This is the top of a drone motor's spinning bell: it links magnet ring, shaft and propeller. Heights are from the motor's mounting face.

- Shaft: a 5.012 mm seat above a collar whose top is at z = 24.3.
- Steel ring: 37.5 mm outside, top at z = 25.5. Its bore is 35.5 mm down to z = 22.5 and 34 mm below that.
- Fourteen magnets, 5.6 mm wide, line the 34 mm bore with their tops at z = 22.5. They need even spacing while they are glued.
- Still parts inside: the bearing tube, 14 mm across, up to z = 23.5; the stator, 31 mm across, up to z = 22.5; and coils up to z = 25.1 between radii 9 and 14.
- The propeller sits at z = 29.7 under an M5 nut tightened to 1.5 N m. Torque peaks at 0.74 N m.
- Speed 14,221 rpm; air gap 0.25 mm; outdoors, damp.
- The coils must be cooled.
- Yearly need: 12,000.

At this speed and air gap the bore and the ring's seat must be concentric, so both are turned in one chucking. A mill then opens the rest. The press fit leaves the hub in lasting tension, below 0.012/5 x 69 GPa = 166 MPa at the nominal fit. 6061-T6 bears that in damp air without stress cracking, where 7075-T6 is at risk.

A spigot of 35.46 mm centres the ring, and the rim seats on its top face. The spigot stops 0.3 mm short of the ring's step, so that the rim touches first. Below it, a comb with fourteen notches of 5.7 mm spaces the magnets.

Five slots and five windows let air past the coils and leave forked spokes 1.5 mm wide, with a ledge along each window. The inner face is at z = 26.2, about 1 mm above the coils.

Thirty shallow grooves roughen the propeller's seat. The nut's 1,500 N at a friction of 0.2 and a 4 mm radius already holds 1.2 N m.

The part in FreeCAD (millimetres):

```python
"""Bell cap."""

import math
import FreeCAD as App
import Part
from FreeCAD import Vector

WINDOW_R = 1.1
BELL_D = 37.5
RING_BORE = 35.5
RIM_Z = 25.5
RIM_TOP = 28.2
HUB_TOP = 29.7
RIM_CHAMFER, SEAT_D, LEAD_IN, GLUE_GAP = 0.7, 14, 0.3, 0.04
SPOKES, SPOKE_W, WINDOW_OUT, LEDGE_W, LEDGE_Z = 5, 1.5, 16.8, 0.7, 27.2
SLOT_CENTRE, SLOT_INNER_W, SLOT_OUTER_W, SLOT_CORNER = 6.9, 6.2, 4.6, 1.6
SERRATIONS, SERRATION_DEPTH, SERRATION_FROM, SERRATION_TO = 30, 0.3, 3.3, 6.6  # they bite into the propeller's hub; its nut takes 1.5 N m
CAP_HUB_D, CAP_FLOOR, WINDOW_Z, SPIGOT_BORE = 9, 26.2, 26, 32.2
MAGNET_SEAT = 34  # the ring's bore behind the magnets: its wall of 1.75 carries their flux at under 1.7 T
COMB_D, COMB_H, COMB_NOTCH = MAGNET_SEAT - 0.2, 1.5, 5.7  # teeth under the spigot space the magnets within 0.06
STATOR_H = 15
STATOR_Z = 7.5
POLES = 14
MAGNET_TOP = STATOR_Z + STATOR_H
SPIGOT_Z = MAGNET_TOP + 0.3  # the spigot stops short of the ring's step, so that the cap seats on its rim
COMB_Z = MAGNET_TOP - COMB_H
TUBE_TOP = 23.5
SHAFT_D = 5
COLLAR_T = 0.8
HUB_Z = TUBE_TOP + COLLAR_T
ORIGIN, UP = Vector(0, 0, 0), Vector(0, 0, 1)


def section(*points):
    """A half section, radius and height, to be revolved about z."""
    corners = [Vector(r, 0, z) for r, z in points]
    return Part.Face(Part.makePolygon(corners + corners[:1]))


def polar(shape, count):
    """Copies of a shape, evenly spaced about z."""
    return [shape.rotated(ORIGIN, UP, i * 360 / count) for i in range(count)]


def cap_windows(z, ledge=0):
    """One round-ended slot along x, and the three-cornered window that follows it, narrowed by a ledge along both spokes; both from z to the hub's top."""
    lean = math.atan2((SLOT_INNER_W - SLOT_OUTER_W) / 2, WINDOW_OUT - SLOT_CENTRE)
    side = SLOT_CENTRE * math.sin(lean) + SLOT_INNER_W / 2  # from the axis to the line of the slot's side
    height = Vector(0, 0, HUB_TOP - z)
    outer = Vector(WINDOW_OUT, 0, z)

    touch_x = SLOT_CENTRE + SLOT_INNER_W / 2 * math.sin(lean)
    touch_y = SLOT_INNER_W / 2 * math.cos(lean)
    angle = math.asin(side / WINDOW_OUT) - lean
    x, y = WINDOW_OUT * math.cos(angle), WINDOW_OUT * math.sin(angle)
    a, b = Vector(touch_x, touch_y, z), Vector(touch_x, -touch_y, z)
    c, d = Vector(x, -y, z), Vector(x, y, z)
    wire = Part.Wire([
        Part.Arc(a, Vector(SLOT_CENTRE - SLOT_INNER_W / 2, 0, z), b).toShape(),
        Part.LineSegment(b, c).toShape(),
        Part.Arc(c, outer, d).toShape(),
        Part.LineSegment(d, a).toShape(),
    ])
    slot = Part.Face(wire).extrude(height)
    slot = slot.makeFillet(SLOT_CORNER, [e for e in slot.Edges
                                         if e.BoundBox.ZLength > 1 and e.CenterOfMass.x > WINDOW_OUT - 2])

    half = math.radians(180 / SPOKES) + lean
    side += SPOKE_W + ledge
    angle = half - math.asin(side / WINDOW_OUT)
    x, y = WINDOW_OUT * math.cos(angle), WINDOW_OUT * math.sin(angle)
    apex = Vector(side / math.sin(half), 0, z)
    c, d = Vector(x, -y, z), Vector(x, y, z)
    wire = Part.Wire([
        Part.LineSegment(apex, c).toShape(),
        Part.Arc(c, outer, d).toShape(),
        Part.LineSegment(d, apex).toShape(),
    ])
    window = Part.Face(wire).extrude(height)
    window = window.makeFillet(WINDOW_R, [e for e in window.Edges if e.BoundBox.ZLength > 1])
    return slot, window.rotated(ORIGIN, UP, 180 / SPOKES)


def serration():
    """One vee groove of the propeller seat, along x."""
    tip = Vector(SERRATION_FROM, 0, HUB_TOP - SERRATION_DEPTH)
    vee = Part.Face(Part.makePolygon([
        tip,
        Vector(SERRATION_FROM, SERRATION_DEPTH, HUB_TOP),
        Vector(SERRATION_FROM, -SERRATION_DEPTH, HUB_TOP),
        tip,
    ])).extrude(Vector(SERRATION_TO - SERRATION_FROM, 0, 0))
    ends = []
    for x, turn in ((SERRATION_FROM, 90), (SERRATION_TO, -90)):
        base = Vector(x, 0, HUB_TOP - SERRATION_DEPTH)
        cone = Part.makeCone(0, SERRATION_DEPTH, SERRATION_DEPTH, base, UP, 180)
        ends.append(cone.rotated(base, UP, turn))
    return vee.multiFuse(ends).removeSplitter()


bore, spigot, comb = SHAFT_D / 2, (RING_BORE - GLUE_GAP) / 2, COMB_D / 2
windows, recess, groove = cap_windows(WINDOW_Z, LEDGE_W), cap_windows(LEDGE_Z)[1], serration()

cap = section((bore + LEAD_IN, HUB_Z), (CAP_HUB_D / 2, HUB_Z), (CAP_HUB_D / 2, CAP_FLOOR),
              (SPIGOT_BORE / 2, CAP_FLOOR), (SPIGOT_BORE / 2, COMB_Z), (comb - LEAD_IN, COMB_Z), (comb, COMB_Z + LEAD_IN),
              (comb, SPIGOT_Z), (spigot - LEAD_IN, SPIGOT_Z), (spigot, SPIGOT_Z + LEAD_IN),
              (spigot, RIM_Z), (BELL_D / 2, RIM_Z), (BELL_D / 2, RIM_TOP - RIM_CHAMFER), (BELL_D / 2 - RIM_CHAMFER, RIM_TOP),
              (SEAT_D / 2, HUB_TOP), (bore, HUB_TOP), (bore, HUB_Z + LEAD_IN)).revolve(ORIGIN, UP, 360)

# a notch for the end of each magnet
notch_l = BELL_D - SPIGOT_BORE
notch = Part.makeBox(notch_l, COMB_NOTCH, COMB_H, Vector(SPIGOT_BORE / 2 - notch_l / 2, -COMB_NOTCH / 2, COMB_Z))
cap = cap.cut(polar(notch, POLES)).removeSplitter()

for window in windows:
    cap = cap.cut(polar(window, SPOKES))
cap = cap.cut(polar(recess, SPOKES)).removeSplitter()
cap = cap.cut(polar(groove, SERRATIONS)).removeSplitter()

result = cap
Part.show(result)
```
